- Job: hold a hinged lid at any angle by friction on its hinge shaft. Two share a weight moment of 1.05 N m.
- Shaft: stainless, 9.98 mm, fixed. The part swings round it with the lid.
- Datum: the shaft's axis, lid shut.
- Lid frame: a flat steel floor 11.5 mm below the axis, ending 3 mm in front of it, on which the part stands.
- An M4 screw rises from that floor 17 mm in front of the axis. A spring under its head pushes down with 108 N, through a 9 mm washer whose seat is 13 mm above the axis.
- Room: 40 mm in front of the axis, 18 mm behind, 26 mm along the shaft.
- Dry, indoors. Must turn smoothly, without grease.
- Needed: 8,000 a year.

Each brake owes 0.53 N m. A block with a bore and a slit turns the screw's pull into a grip on the shaft, and acetal runs dry on stainless steel without jerking.

The slit is 3 mm wide and runs from the bore out through the front, past the screw. Behind the bore a 6.5 mm web acts as the hinge, its middle 8.25 mm from the axis. The shaft is then gripped with 108 x 25.25 / 8.25 = 330 N. Friction acts on both jaws: 2 x 0.2 x 330 x 5 = 660 N mm, a quarter more than needed at a coefficient of 0.2.

The block is 16 mm wide, so the bore carries 330 / (10 x 16) = 2.1 MPa, which keeps wear low. A clearance hole of 4.5 mm lets the upper jaw follow the spring.

Sections this thick would sink if moulded, so it is milled from solid.

The model, in FreeCAD:

```python
"""Brake. A slit block that a sprung screw draws tight on the hinge shaft.

Drawn on its side: the shaft's axis is z, the front is -x and up is +y.
"""

import FreeCAD as App
import Part
from FreeCAD import Vector

SHAFT_D = 10
BRAKE_W = 16
BRAKE_R = 11.5
BRAKE_TOP = 13
BRAKE_SCREW = 17
BRAKE_NOSE = 23


def upright_edges(shape):
    return [e for e in shape.Edges if abs(e.CenterOfMass.z - BRAKE_W / 2) < 1e-6]


def brake_outline():
    block = Part.makeBox(BRAKE_NOSE + BRAKE_R, BRAKE_R + BRAKE_TOP, BRAKE_W, Vector(-BRAKE_NOSE, -BRAKE_R, 0))
    block = block.makeFillet(1, [e for e in upright_edges(block) if e.CenterOfMass.x < 0])
    return block.makeFillet(9, [e for e in upright_edges(block) if e.CenterOfMass.x > 0])


shaft = Part.makeCylinder(SHAFT_D / 2, BRAKE_W)
slit = Part.makeBox(BRAKE_NOSE, 3, BRAKE_W, Vector(-BRAKE_NOSE, -1.5, 0))
screw = Part.makeCylinder(4.5 / 2, BRAKE_R + BRAKE_TOP, Vector(-BRAKE_SCREW, -BRAKE_R, BRAKE_W / 2), Vector(0, 1, 0))

brake = brake_outline().cut(shaft).cut(slit).cut(screw)

result = brake.removeSplitter()
Part.show(result)
```
